Please cover the operator's side of a scanner frame: an arm, 130 mm square, and the open space between its two uprights. Cables and welds should disappear behind a face that wipes clean. Quantity: 25 a year.

Datum: the frame's top rear edge, at mid-width. Distances are forward and down.

- The arm's near face is 65 mm from the middle. The uprights span 0 to 130 and 419 to 549 mm forward. A lower arm joins them, its near face flush with theirs and its top 547 mm down.
- A sensor box begins at 1,829 mm forward.
- A lower cover ends 552 mm down. A matching cover meets this one along the middle, above and below the arm.
- M6 threads in the near face: 1,575 forward at 41 and 86 down; 17 and 532 forward at 17 and 534 down.
- M5 threads on top, 40 mm from the middle: 250, 300, 1,532 and 1,582 forward.
- The welded frame may be 1 mm out; its welds are dressed flush under the cover. People lean on it.

One folded sheet does it: 2 mm DC01, laser-cut, with two bends of 2 mm inside radius, then powder-coated. It is 1,828 mm long and weighs about 11 kg, so one person can hang it.

The top flange rests on the arm and carries weight while the screws go in. The lower flange wraps under the arm with 1 mm of air. It has to stop at the front upright, where the side drops to 551 mm to close the space between the uprights; a small relief there lets the bend end cleanly. Both flanges stop 0.5 mm short of the middle, which leaves a 1 mm seam to the other half.

Holes are 8 mm for M6 and 6.5 mm for M5, so the cover can shift to suit the welded frame. Along the arm, the tube backs the sheet against leaning. Between the uprights the sheet spans an opening of 289 by 417 mm, with the frame behind it on all four sides: its lower edge laps 4 mm over the lower arm, whose rounded corner is about 0.3 mm behind it. Taken as a plate that rests on four sides, with 300 N on a patch 100 mm across in the middle, it bends 0.015 × 300 × 289² / 151,000 = 2.5 mm, at 2.5 × 3 × 300 / (2π × 2²) = 90 MPa; 0.015 and 2.5 are the handbook's factors for this shape and patch, and 151,000 N mm is the sheet's bending stiffness. DC01 yields at 140 MPa or more, so the sheet springs back.

The model, in FreeCAD:

```python
"""Near upper cover."""

import FreeCAD as App
import Part
from FreeCAD import Vector

UP = Vector(0, 0, 1)
NEAR = Vector(0, -1, 0)


def block(x, y, z):
    return Part.makeBox(x[1] - x[0], y[1] - y[0], z[1] - z[0], Vector(x[0], y[0], z[0]))


def rounded_block(x, y, z, r):
    """Block with its two long edges on the near side rounded."""
    b = block(x, y, z)
    edges = [e for e in b.Edges if abs(e.CenterOfMass.y - y[0]) < 0.01 and e.BoundBox.XLength > 1]
    return b.makeFillet(r, edges)


def drills(places, way, d, below, above=1):
    """Holes on the axes of fasteners, from above their seats to below them."""
    return [Part.makeCylinder(d / 2, above + below, p + way * above, way * -1) for p in places]


ARM = 130
SKIN_T, SKIN_R, SEAM, COVER_HOLE = 2, 2, 1, 8
C_TOP = 1377
C_REAR = 1335
THROAT_X = 786
SEAM_Z = 826
C_SIDE = ARM / 2 + SKIN_T
UPPER_COVER_AT = Vector(C_REAR, 0, C_TOP)
COVER_INSET, TIP_SCREW_X = 17, -240
UPPER_COVER_XZ = [(TIP_SCREW_X, z) for z in (1291, 1336)]
UPPER_COVER_XZ += [(x, z) for x in (THROAT_X + COVER_INSET, C_REAR - COVER_INSET)
                   for z in (SEAM_Z + COVER_INSET, C_TOP - COVER_INSET)]
UPPER_COVER_SCREWS = [Vector(x, -C_SIDE, z) for x, z in UPPER_COVER_XZ]
TOP_SCREWS = [Vector(x, -40, C_TOP + SKIN_T) for x in (-247, -197, 1035, 1085)]
HEAD_X = -632
HEAD_L = 276
COVER_TIP = HEAD_X + HEAD_L / 2 + SEAM


tip, throat, belly = COVER_TIP - C_REAR, THROAT_X - C_REAR, -ARM - SEAM - SKIN_T
face, middle = -C_SIDE, -SEAM / 2

outside = rounded_block((tip, 0), (face, middle), (belly, SKIN_T), SKIN_R + SKIN_T)
inside = rounded_block((tip - 1, 1), (face + SKIN_T, middle + 10), (belly + SKIN_T, 0), SKIN_R)
cover = outside.cut(inside)

# the lower flange ends at the column, with a relief
cover = cover.cut(block((throat - SKIN_T, 1), (-ARM, ARM), (belly - 1, belly + 3 * SKIN_T)))
cover = cover.fuse(block((throat, 0), (face, face + SKIN_T), (SEAM_Z - C_TOP, belly + 3 * SKIN_T)))
cover = cover.removeSplitter()

holes = drills([p - UPPER_COVER_AT for p in UPPER_COVER_SCREWS], NEAR, COVER_HOLE, 6)
holes += drills([p - UPPER_COVER_AT for p in TOP_SCREWS], UP, 6.5, SKIN_T + 1)

result = cover.cut(holes)
Part.show(result)
```
